- Closes the cable end of an oil-filled conveyor drum and carries it on its bearing. 3,000 a year.
- Datum: outer face, z = 0, inward positive. The part may reach z = 50.
- Shell: end face at z = 6, 136 mm outside there and 137 mm from 5 mm further in. From the end face its bore is 132 mm for 21.5 mm, then 131 mm to 42 mm depth. The joint must hold by itself and keep oil in.
- Bearing 6207 (35 x 72 x 17), z = 24 to 41, outer ring tight.
- Two lip seals 42 x 55 x 7, z = 7.5 to 21.5, changed from outside.
- Seal cap: 57.1 mm press spigot to z = 5, foot 64 mm across at z = 1.
- Face plate 123.5 mm across, 1 mm thick, flush.
- Two oil ports at 47 mm radius, opposite each other, for M10x1 plugs with heads 14 mm across; head and ring are 4 mm high.
- Load: 2,850 N radial at the bearing. Hosed daily.

The cover needs a stiff hub, a rim and oil-tight walls, so it is gravity die-cast in A356, treated to T6 and then turned.

Pockets from both sides leave a 5 mm web between z = 19 and 24, with six 4 mm ribs inside. Outside are four such ribs and two 22 mm wide blocks for the oil ports. Drafts of 1.5° let the cores out.

The press seat is 132.1 mm, 0.1 mm over the shell. Behind it the spigot drops to 130.92 mm and carries two grooves, 3.3 mm wide with a 127 mm floor, for O-rings of 2.5 mm cord. The shell's 131 mm bore squeezes them by 20%.

A shoulder of 50 mm bore separates bearing and seals: the bearing enters from inside, the seals from outside.

Each port has a 17 mm recess, 4.5 mm deep, so the plug stays below the face. Its drilling breaks through the web into the oil space. The same M10 threads take a puller that draws the cover.

The model, in build123d:

```python
"""Cable cover."""

from math import radians, tan
from typing import NamedTuple
from build123d import *

UP = (Align.CENTER, Align.CENTER, Align.MIN)
EDGE = 0.3  # broken edges


class Ring(NamedTuple):
    bore: float
    d: float
    width: float


MAIN_BEARING = Ring(35, 72, 17)
SEAL = Ring(42, 55, 7)  # DIN 3760 AS
MAIN_FIT = 0.05
RIM_FIT = 0.1
SPIGOT_PLAY = 0.08
STOCK, DRAFT, POCKET_DRAFT, RIB, CORNER_R, CAST_R = 1, 1, 1.5, 4, 3, 1.5
END_D = 137
FLANGE_T = 6
SEAT_D, SEAT_L, LEAD_L, LEAD = 132, 21.5, 2, 1.4  # the covers' press seats, and lead-ins
O_SEAT_D = 131
COVER_H, COVER_EDGE, COVER_RIM_D, COVER_HUB_D, COVER_BOSS_D = 46, 1, 120, 84, 12
COVER_WEB, OUTER_RIM_D, SEAL_HUB_D = 5, 119, 68  # the pockets behind the face plates
O_RING_BORE = 127
O_GROOVE_W = 3.3
O_RINGS_AT = (32, 38)
MAIN_AT = 24
MAIN_END, MAIN_BORE = MAIN_AT + MAIN_BEARING.width, MAIN_BEARING.d - MAIN_FIT
SEAL_AT, SEAL_SHOULDER_D = 7.5, 50  # two seals back to back, packed with grease, go in from outside to a shoulder
SEALS_END = SEAL_AT + 2 * SEAL.width
PLUG_R, PLUG_RECESS_D, PLUG_RECESS, PLUG_BOSS_W, PLUG_TAP = 47, 17, 4.5, 22, 15
PLUG_D = 10
PLUG_PITCH = 1
PLATE, PLATE_RECESS_D = Ring(64.5, 123.5, 1), 124
CAP_SEAT_D = 57
CAP_SPIGOT = 5
RING, RING_AT = Ring(96.5, 126, 24), 43
RING_BOSSES = 6
RING_SCREW_R = 57.5
RING_TURN = 180 / RING_BOSSES  # the oil plugs lie between two ribs
COVER_FLANGE = [(END_D - 2 * COVER_EDGE, 0), (END_D, COVER_EDGE)]
COVER_SPIGOT = [(END_D, FLANGE_T - EDGE), (END_D - 2 * EDGE, FLANGE_T), (SEAT_D + RIM_FIT, FLANGE_T),
                (SEAT_D + RIM_FIT, FLANGE_T + SEAT_L - LEAD_L / 2), (O_SEAT_D - SPIGOT_PLAY, FLANGE_T + SEAT_L + LEAD_L / 2),
                (O_SEAT_D - SPIGOT_PLAY, COVER_H - LEAD_L), (O_SEAT_D - LEAD, COVER_H)]
COVER_INSIDE = [(RING.d, COVER_H), (RING.d, RING_AT), (2 * RING_SCREW_R - COVER_BOSS_D - 2, RING_AT),
                (2 * RING_SCREW_R - COVER_BOSS_D - 2, MAIN_END), (MAIN_BEARING.d + 1, MAIN_END), (MAIN_BORE, MAIN_END - 1),
                (MAIN_BORE, MAIN_AT), (SEAL_SHOULDER_D, MAIN_AT)]
COVER_FACE = [(SEAL_SHOULDER_D, SEALS_END), (SEAL.d, SEALS_END), (SEAL.d, SEAL_AT), (CAP_SEAT_D, CAP_SPIGOT),
              (CAP_SEAT_D, PLATE.width + EDGE), (CAP_SEAT_D + 2 * EDGE, PLATE.width), (PLATE_RECESS_D, PLATE.width),
              (PLATE_RECESS_D, EDGE), (PLATE_RECESS_D + 2 * EDGE, 0)]


def section(points, rounded=()):
    """Half a section, from (diameter, z) corners, to be revolved about z; rounded numbers the corners that are filleted."""
    places = [Vector(d / 2, 0, z) for d, z in points]
    face = Face(Wire.make_polygon(places))
    return face.fillet_2d(CAST_R, [face.vertices().sort_by_distance(places[k])[0] for k in rounded]) if rounded else face


def band(bore, d, z, width):
    return section([(bore, z), (d, z), (d, z + width), (bore, z + width)])


def drafted(length, angle=DRAFT):
    """What a cast diameter gains over a length."""
    return 2 * abs(length) * tan(radians(angle))


def cone(d, start, end, angle=DRAFT):
    """A core pin or boss that has diameter d at start and narrows toward end."""
    return Solid.revolve(section([(0, start), (d, start), (d - drafted(end - start, angle), end), (0, end)]), 360, Axis.Z)


def pockets(outlines, depth, angle=POCKET_DRAFT):
    """Drafted cores with rounded tips, along the normal of their sketch."""
    with BuildPart() as cores:
        extrude(outlines, amount=depth, taper=angle)
        fillet(cores.edges().group_by(Axis((0, 0, 0), outlines.faces()[0].normal_at()))[-1], CAST_R)
    return cores.part


def looking_down(z):
    return Plane((0, 0, z), x_dir=(1, 0, 0), z_dir=(0, 0, -1))


def cover_casting(geared):
    top, flange, seat, more = COVER_H + STOCK, FLANGE_T + STOCK, MAIN_AT + STOCK, 2 * STOCK
    with BuildPart() as casting:
        revolve(section([
            (END_D + more + drafted(flange + STOCK), -STOCK), (END_D + more, flange), (SEAT_D + more + drafted(top - flange), flange),
            (SEAT_D + more, top), (MAIN_BEARING.d - more, top), (MAIN_BEARING.d - more - drafted(top - seat, POCKET_DRAFT), seat),
            (SEAL_SHOULDER_D - more, seat), (SEAL_SHOULDER_D - more - drafted(seat + STOCK, POCKET_DRAFT), -STOCK)], rounded=(2, 5)), Axis.Z)
        with BuildSketch(looking_down(top), mode=Mode.PRIVATE) as inner:
            Circle(COVER_RIM_D / 2)
            Circle(COVER_HUB_D / 2, mode=Mode.SUBTRACT)
            with PolarLocations(RING_SCREW_R, RING_BOSSES, RING_TURN):
                Rectangle(RING_SCREW_R, RIB, mode=Mode.SUBTRACT)
                if geared:
                    Circle(COVER_BOSS_D / 2, mode=Mode.SUBTRACT)
            fillet(corners(inner), CORNER_R)
        add(pockets(inner.sketch, top - MAIN_AT), mode=Mode.SUBTRACT)
        with BuildSketch(Plane.XY.offset(-STOCK), mode=Mode.PRIVATE) as outer:
            Circle(OUTER_RIM_D / 2)
            Circle(SEAL_HUB_D / 2, mode=Mode.SUBTRACT)
            with PolarLocations(RING_SCREW_R, RING_BOSSES):
                Rectangle(RING_SCREW_R, RIB, mode=Mode.SUBTRACT)
            Rectangle(END_D, PLUG_BOSS_W, mode=Mode.SUBTRACT)
            fillet(corners(outer), CORNER_R)
        add(pockets(outer.sketch, MAIN_AT - COVER_WEB + STOCK), mode=Mode.SUBTRACT)
        with PolarLocations(PLUG_R, 2):
            add(cone(PLUG_D - more, -STOCK, PLUG_TAP, 2 * POCKET_DRAFT), mode=Mode.SUBTRACT)
    return casting.part


def corners(sketch):
    """The vertices at which a sketch's outline has a kink."""
    def kinked(vertex):
        a, b = (edge.tangent_at(Vector(vertex)) for edge in sketch.edges() if vertex in edge.vertices())
        return a.cross(b).length > 0.01
    return sketch.vertices().filter_by(kinked)


def turned_cover(geared):
    with BuildPart() as cover:
        add(cover_casting(geared))
        revolve(section(COVER_FLANGE + COVER_SPIGOT + COVER_INSIDE + COVER_FACE), Axis.Z, mode=Mode.INTERSECT)
        for z in O_RINGS_AT:
            revolve(band(O_RING_BORE, END_D, z - O_GROOVE_W / 2, O_GROOVE_W), Axis.Z, mode=Mode.SUBTRACT)
    return cover.part


with BuildPart() as cover:
    add(turned_cover(geared=False))
    with PolarLocations(PLUG_R, 2):
        for d, depth in ((PLUG_RECESS_D, PLUG_RECESS), (PLUG_D, PLUG_TAP), (PLUG_D - PLUG_PITCH, MAIN_AT + CAST_R)):
            Cylinder(d / 2, depth, align=UP, mode=Mode.SUBTRACT)

result = cover.part
```
